Coolant left in a chip conveyor's trough must be drained while the conveyor sits in its lathe. This piece holds the plug, at the right-hand end of the floor's lower bend.

Datum: y from the trough's tail, z from its underside, x from its centre.

- The floor is 3 mm thick. Its underside is level to y 305, then climbs at 30°, with a bend radius of 125. The wall's inner face is at x 112.
- The trough stands on a surface that ends at y 320, so nothing may reach below z 0. Key and tray come from beyond that edge.
- Scraper blades reach out to x 94 and pass as little as 0.6 mm above the floor. Chain rollers pass further out, with 6 mm free beneath them.
- The plug is M16 × 1.5, 12 long, with a 21 mm collar on a copper ring of 20 × 1.5.

Sludge settles here and has to be cleared with a rod. Leaks aren't acceptable. Quantity: 300 a year.

A plug screwed into the level floor would face the surface below it. I therefore turn it to face along the trough, under the incline, 30 mm past that surface's edge. That needs more metal than 3 mm sheet has, so a block is milled from S355 bar and welded into the floor.

It is 22 wide, just over the plug's 21 mm collar, and runs from y 265 to 350. Its top follows the floor's bend 0.5 mm below the floor's surface, so no blade catches it. Its underside is flat at z 0.

A gutter 12 wide runs level at z 2.5, half a millimetre below the floor, straight into the plug's bore, so a rod passes right through. The bore's lowest point is at z 3.75. That leaves 0.75 mm on about 240 × 224 mm of floor, or 0.04 litre.

The thread is 15 deep for the plug's 12. It is tapped after welding, so the heat can't distort it.

The model, in CadQuery:

```python
"""Drain block. Welded tight into the floor's lower bend, where the chain has no rail beneath it. The blades pass over its inner 4 mm, beside the gutter.
Its gutter runs level from the floor to the plug, which faces out of the lathe under the incline.
Y and Z are the trough's; X = 0 is the block's middle, at x 101 in the trough."""

from math import cos, radians, sin, tan
import cadquery as cq

THREAD_PITCH = {4: 0.7, 5: 0.8, 6: 1, 8: 1.25, 10: 1.5, 12: 1, 16: 1.5, 35: 1.5}
FLOOR_BEND_Y, FLOOR_ANGLE = 305, 30
FLOOR_BEND_R = 125
DRAIN_START, DRAIN_Y, DRAIN_WIDTH, DRAIN_SOLE = 265, 350, 22, 2.5  # the drain block, whose top lies 0.5 under the floor's
DRAIN_Z = 11
GUTTER, GUTTER_END, DRAIN_TAP, DRAIN_DRILL = 12, 334, 15, 24
DRAIN = 16


def tap_drill(thread_size):
    return round(thread_size - THREAD_PITCH[thread_size], 1)


angle = radians(FLOOR_ANGLE)
underside_end = (DRAIN_Y, (DRAIN_Y - FLOOR_BEND_Y) * tan(angle))  # the floor's underside at the drain block's end
top_end = (underside_end[0] - DRAIN_SOLE * sin(angle), underside_end[1] + DRAIN_SOLE * cos(angle))

# The top's bend is concentric with the floor's
bend_start = FLOOR_BEND_Y - FLOOR_BEND_R * tan(angle / 2)
radius = FLOOR_BEND_R - DRAIN_SOLE


def on_bend(a):
    return (bend_start + radius * sin(a), FLOOR_BEND_R - radius * cos(a))


block = (
    cq.Workplane("YZ")
    .moveTo(DRAIN_START, 0)
    .lineTo(DRAIN_START, DRAIN_SOLE)
    .lineTo(bend_start, DRAIN_SOLE)
    .threePointArc(on_bend(angle / 2), on_bend(angle))
    .lineTo(*top_end)
    .lineTo(*underside_end)
    .lineTo(DRAIN_Y, 0)
    .close()
    .extrude(DRAIN_WIDTH / 2, both=True)
)

gutter = (
    cq.Workplane("XY", origin=(0, DRAIN_START, DRAIN_SOLE))
    .slot2D(2 * (GUTTER_END - DRAIN_START), GUTTER, 90)
    .extrude(top_end[1])
)

result = (
    block.cut(gutter)
    .copyWorkplane(cq.Workplane(cq.Plane(origin=(0, DRAIN_Y, DRAIN_Z), xDir=(1, 0, 0), normal=(0, 1, 0))))
    .cboreHole(tap_drill(DRAIN), DRAIN, DRAIN_TAP, depth=DRAIN_DRILL)
)
```
